This plate (200 a year) holds a forklift's steered drive wheel. Datum is the steering axis, y toward the forks. Below hangs a slewing bearing of 260 mm, with six M8 threads on a 236 mm circle from 30 degrees and two 8 mm dowels, 12 proud, on that circle at -110 and 70 degrees; their distance scatters. Its turning fittings pass upward within radius 99. A gearhead (pilot 70, four M6 on 85) sits at radius 168.75, -34 degrees; an encoder (pilot 36, three M4 on 48) at 157.5, -140 degrees. Two switches stand at radius 118, at 8 and 172 degrees, with M4 screws 16 apart. Above, ledges cover x = ±160 to ±200, with M10 holes at x = ±176, y = -34, 16 and 66. The bulkhead's face is at y = 86, its opening 280 wide. Cheeks stand at x = ±200, a cover at y = -162 (-151 at the cheeks). The wheel pushes up with 7 kN.

Gears and bearing need true centres, which a large welded frame won't keep. So the plate is a loose piece of 20 mm S355: laser-cut first, then bored, seated and reamed in one set-up.

It lies under the ledges, so the wheel's 7 kN presses it against them and the six M10 screws only hold it there. A tongue 276 mm wide enters the bulkhead's opening with 2 mm each side, and the shoulders stop on the bulkhead's face.

The 210 mm bore clears the turning fittings by 6 mm. A seat of 262 mm, 1 mm deep, faces the bearing; the dowels do the locating. One enters a hole of 8.02 mm. The other enters a slot 12 mm long that points at this hole, so it takes up the scatter without letting the bearing turn.

CAD program (build123d, mm):

```python
"""Drive plate. The steering axis stands at x = 0, y = -338; z = 0 is the plate's underside."""

import math
from functools import cache
from build123d import *

SIDES = (-1, 1)
UP = (0, 0, 1)
DOWN = (0, 0, -1)
CLEAR = {3: 3.4, 4: 4.5, 5: 5.5, 6: 6.6, 8: 9, 10: 11, 12: 13.5, 16: 17.5}  # clearance holes
KEYED = 0.02
BODY_X = 452
BULK_Y = -240
BULK_T = 12
BAY_Y = BULK_Y - BULK_T
SKIRT_NOSE = -503
SKIRT_SWEEP = 600
SKIRT_CORNER, SKIRT_BROW = (BODY_X, -447, 72), (160, SKIRT_NOSE, SKIRT_SWEEP)
WELL_X = 140
WELL_Y = -180
WELL_R = 6
DRIVE_Y = -338
MODULE = 2.5
RING_TEETH = 105
PINION_TEETH = 30
SENSOR_TEETH = 21
SLEW_D = 260
SLEW_OUT_PCD = 236
SLEW_SEAT = (SLEW_D + 2, 1)
PLATE_T = 20
PLATE_BORE = 210
PLATE_INSET = 12
PINION_ANGLE = -34
GEARHEAD_NOSE = 70
GEARHEAD_PCD = 85
SENSOR_NOSE = 36
SENSOR_PCD = 48
SENSOR_ANGLE = -140
STEER_SWITCH_R = 118
STEER_SWITCH_ANGLES = (8, 172)
DOWEL_D = 8
DOWEL_ANGLES = (-110, 70)
DOWEL_FIT = DOWEL_D + KEYED
DOWEL_SLOT = (DOWEL_D + 4, 15)
PLATE_X = 190
PLATE_PLAY = 2
DRIVE_LEDGE_HOLES = [(176, y) for y in (-272, -322, -372)]
SWITCH_HOLES = [(-8, 0), (8, 0)]


def outline(points):
    """A closed sketch through (x, y) or (x, y, corner radius)."""
    with BuildSketch() as sketch:
        Polygon(*[p[:2] for p in points], align=None)
        for p in points:
            if len(p) > 2:
                fillet(sketch.vertices().sort_by_distance((p[0], p[1], 0))[0], p[2])
    return sketch.sketch


def rectangle(x0, x1, y0, y1, r=0):
    return outline([(x, y, r) if r else (x, y) for x, y in ((x0, y0), (x1, y0), (x1, y1), (x0, y1))])


def mirrored(half):
    """The right half of an outline, followed by its left half."""
    return [*half, *[(-p[0], *p[1:]) for p in reversed(half) if p[0]]]


def inset(path, by):
    """The path that runs at a distance to the right of an open one, with its corner radii."""
    ways = [(Vector(*b[:2]) - Vector(*a[:2])).normalized() for a, b in zip(path, path[1:])]
    moved = []
    for p, a, b in zip(path, [ways[0], *ways], [*ways, ways[-1]]):
        shift = Vector(a.Y + b.Y, -a.X - b.X) * (by / (1 + a.dot(b)))
        moved.append((p[0] + shift.X, p[1] + shift.Y, *[r + by * math.copysign(1, a.cross(b).Z) for r in p[2:]]))
    return moved


def circle_of(pcd, count, first=0):
    return [polar(pcd / 2, first + 360 * k / count) for k in range(count)]


def polar(r, angle, centre=(0, 0)):
    return centre[0] + r * math.cos(math.radians(angle)), centre[1] + r * math.sin(math.radians(angle))


def around(centre, spots):
    return [(centre[0] + x, centre[1] + y) for x, y in spots]


def holes(spots, d):
    with Locations(*spots):
        Circle(d / 2, mode=Mode.SUBTRACT)


def boss(spots, d, height, way=UP, mode=Mode.ADD):
    with Locations(*[Plane(Vector(*p), z_dir=way) for p in spots]):
        Cylinder(d / 2, height, align=(Align.CENTER, Align.CENTER, Align.MIN), mode=mode)


def drill(spots, d, depth, way=DOWN):
    boss(spots, d, depth, way, Mode.SUBTRACT)


def at_height(spots, z):
    return [(x, y, z) for x, y in spots]


def nose_plan(by):
    """The body's plan in front of the bulkhead, at a distance inside the skirt's outer face."""
    return outline(inset(mirrored([(BODY_X, BAY_Y), SKIRT_CORNER, SKIRT_BROW]), by))


PINION_AT = polar(MODULE * (RING_TEETH + PINION_TEETH) / 2, PINION_ANGLE, (0, DRIVE_Y))
SENSOR_AT = polar(MODULE * (RING_TEETH + SENSOR_TEETH) / 2, SENSOR_ANGLE, (0, DRIVE_Y))
STEER_SWITCH_AT = [polar(STEER_SWITCH_R, angle, (0, DRIVE_Y)) for angle in STEER_SWITCH_ANGLES]
SLEW_HOLES = circle_of(SLEW_OUT_PCD, 6, 30)
DOWELS = [polar(SLEW_OUT_PCD / 2, angle) for angle in DOWEL_ANGLES]
GEARHEAD_HOLES = circle_of(GEARHEAD_PCD, 4)
SENSOR_HOLES = circle_of(SENSOR_PCD, 3, SENSOR_ANGLE)
PLATE_SCREWS = [(s * x, y) for s in SIDES for x, y in DRIVE_LEDGE_HOLES]


@cache
def make_drive_plate():
    """Machined loose, and screwed up against the two ledges and the top of the bulkhead's opening; its shoulders stop on the bulkhead.

    The slewing ring's front dowel slips into a hole; its rear one into a slot that points at this hole, and takes up the scatter of their distance."""
    axis = (0, DRIVE_Y)
    with BuildPart() as part:
        with BuildSketch():
            add(nose_plan(PLATE_INSET))
            add(rectangle(-PLATE_X, PLATE_X, SKIRT_NOSE, BAY_Y), mode=Mode.INTERSECT)
            add(outline(mirrored([(WELL_X - PLATE_PLAY, BAY_Y), (WELL_X - PLATE_PLAY, WELL_Y, WELL_R)])))
            holes([axis], PLATE_BORE)
            holes([PINION_AT], GEARHEAD_NOSE)
            holes([SENSOR_AT], SENSOR_NOSE)
            holes(around(axis, SLEW_HOLES), CLEAR[8])
            holes(PLATE_SCREWS, 10)
            holes(around(axis, DOWELS[:1]), DOWEL_FIT)
            holes(around(PINION_AT, GEARHEAD_HOLES), 6)
            holes(around(SENSOR_AT, SENSOR_HOLES), CLEAR[4])
        extrude(amount=PLATE_T)
        drill(at_height([h for at in STEER_SWITCH_AT for h in around(at, SWITCH_HOLES)], PLATE_T), 4, 12)
        drill([(*axis, 0)], *SLEW_SEAT, UP)
        with BuildSketch():
            with Locations(*around(axis, DOWELS[1:])):
                SlotOverall(DOWEL_SLOT[0], DOWEL_FIT, rotation=DOWEL_ANGLES[1])
        extrude(amount=DOWEL_SLOT[1], mode=Mode.SUBTRACT)
    return part.part


result = make_drive_plate()
```
